A drone's battery is lowered by hand into a deep drum, where the fitter can't see its lower edge. Design what receives it. Positions are from the drum's axis.

1. Battery: 200 x 140 x 118 mm, 6.4 kg, on a 5 mm foam pad. On one long side a plug housing starts 62 mm above its base.
2. Two 25 mm straps go round battery and part at x = ±52.
3. Support: four M5 posts at (±70, ±60).
4. At both short ends a wire harness rises in a strip 20 mm wide on the centre line.
5. Two terminal screws below, at (0, ±26), must be reachable with a hexagon key.
6. The part itself leaves through a 252 mm opening.
7. A hard landing presses the battery down with 1.5 kN.

120 a year.

Blind lowering calls for a funnel. Six tabs stand round the floor, and their upper 14 mm flares out by 35 degrees, which catches a battery that comes 8 mm off. Below the flares 0.5 mm of play locates it on all sides.

The tray is laser-cut from 1.9 mm 5052, which bends to a 2 mm inside radius without cracking. Separate tabs need no corner joints and leave gaps where others must pass. The two on each short end stand 28 mm apart for the harness. The one on each long side is 70 mm wide, so the straps go by outside it. The tabs end well below the plug housing.

The posts stand under the battery's corners, so its hard case brings the landing load down close to them. That allows two 64 x 68 mm windows in the floor to save mass. Two 10 mm holes let the key through.

The model, in build123d:

```python
"""Battery tray."""

import math
from functools import cache
from build123d import *

CLEAR = {3: 3.4, 4: 4.5, 5: 5.5, 6: 6.6}
POST_X = 70
POST_Y = 60
POSTS = [(x, y) for x in (-POST_X, POST_X) for y in (-POST_Y, POST_Y)]
BATTERY_SIZE = (200, 140, 118)
TRAY_T, TRAY_BEND, TRAY_PLAY, TRAY_WALL, TRAY_FLARE, FLARE_ANGLE = 1.9, 2, 0.5, 33, 14, 35  # the flares catch a pack that comes 8 off
TRAY_SIZE = tuple(size + 2 * (TRAY_PLAY - TRAY_BEND) for size in BATTERY_SIZE[:2])
END_TAB_Y, END_TAB_W, SIDE_TAB_W = 35, 42, 70  # an arm's wires rise between the end tabs
TRAY_WINDOWS, TRAY_WINDOW, KEY_HOLE_D = [(-50, 0), (50, 0)], (64, 68), 10  # the key holes reach the main terminals
TERMINAL_Y = 26


def polar(r, angle):
    return r * math.cos(math.radians(angle)), r * math.sin(math.radians(angle))


def section(points, plane=Plane.XZ):
    """A closed outline; a third number rounds that corner."""
    with BuildSketch(plane) as sketch:
        Polygon(*[p[:2] for p in points], align=None)
        for u, v, *radius in points:
            if radius:
                fillet(sketch.vertices().sort_by_distance((u, v, 0))[0], radius[0])
    return sketch.sketch


def holes(points, d):
    with Locations(*points):
        Circle(d / 2, mode=Mode.SUBTRACT)


TERMINAL_AT = [(0, -TERMINAL_Y), (0, TERMINAL_Y)]  # plus, minus
TRAY_TABS = [*[(side, TRAY_SIZE[0] / 2, y, END_TAB_W) for side in (0, 180) for y in (-END_TAB_Y, END_TAB_Y)], *[(side, TRAY_SIZE[1] / 2, 0, SIDE_TAB_W) for side in (90, -90)]]


def tray_windows():
    with Locations(*TRAY_WINDOWS):
        RectangleRounded(*TRAY_WINDOW, 8, mode=Mode.SUBTRACT)


@cache
def tray_floor_outline():
    with BuildSketch() as sketch:
        RectangleRounded(*TRAY_SIZE, 8)
        tray_windows()
        holes(POSTS, CLEAR[5])
        holes(TERMINAL_AT, KEY_HOLE_D)
    return sketch.sketch


def tray_tab(edge):
    outer = TRAY_BEND + TRAY_T
    (out, up), (back, rise) = polar(TRAY_FLARE, 90 - FLARE_ANGLE), polar(TRAY_T, 180 - FLARE_ANGLE)
    tip, knee = (edge + outer + out, TRAY_WALL + up), TRAY_WALL + TRAY_T * math.tan(math.radians(FLARE_ANGLE / 2))
    return [(edge - 1, 0), (edge + outer, 0, outer), (edge + outer, TRAY_WALL, TRAY_BEND), tip, (tip[0] + back, tip[1] + rise), (edge + TRAY_BEND, knee, outer),
            (edge + TRAY_BEND, TRAY_T, TRAY_BEND), (edge - 1, TRAY_T)]


@cache
def make_battery_tray():
    with BuildPart() as tray:
        extrude(tray_floor_outline(), TRAY_T, dir=(0, 0, 1))
        for side, edge, middle, width in TRAY_TABS:
            extrude(section(tray_tab(edge), Plane.XZ.rotated((0, 0, side)).offset(middle)), width / 2, both=True)
    return tray.part


result = make_battery_tray()
```
